A wheel module on our coil vehicle moves up and down on springs under a fixed steel seat. Above it we need spacers that hold the rubber-like end buffers, two to a module and 160 a year.

The spacer sits against the seat's flat underside. Below it goes a bought buffer, 80 mm in diameter and 30 mm high, with an M12 stud 20 mm long. With the vehicle empty, the module's top plate is 75.5 mm below the seat. It must meet the buffer after rising 20 mm. If the springs ever break, two buffers carry the module's 123 kN between them. A cable bundle passes nearby, so stay within 120 mm diameter.

The height follows from the travel: 75.5 - 20 - 30 = 25.5 mm. A slice of S355 round bar gives that with one saw cut and needs no turning.

I make it 80 mm in diameter, the same as the buffer, so the buffer's steel plate is backed right to its edge. It also leaves room around it for the weld to the seat and for the cables. With half the module's load on it, the stress is 61.5 kN over 4,910 mm², or about 13 MPa.

An M12 thread runs through the middle. The stud is 20 mm long, so it ends 5.5 mm short of the seat and the buffer can be screwed up tight. The thread is masked when the frame is painted.

The part in FreeCAD (millimetres):

```python
"""Bump stop."""

import FreeCAD as App
import Part
from FreeCAD import Vector

SPRING_FITTED = 75.5  # from the module's top plate to the seat, under the empty vehicle; the payload takes 8 of it
BUMP = 20
BUMP_STOP_D = 80
BUFFER_H = 30
BUFFER_STUD = 12
BUMP_STOP_H = SPRING_FITTED - BUMP - BUFFER_H


def make_bump_stop():
    stop = Part.makeCylinder(BUMP_STOP_D / 2, BUMP_STOP_H)
    hole = Part.makeCylinder(BUFFER_STUD / 2, BUMP_STOP_H + 2, Vector(0, 0, -1))
    return stop.cut(hole)


result = make_bump_stop()
Part.show(result)
```
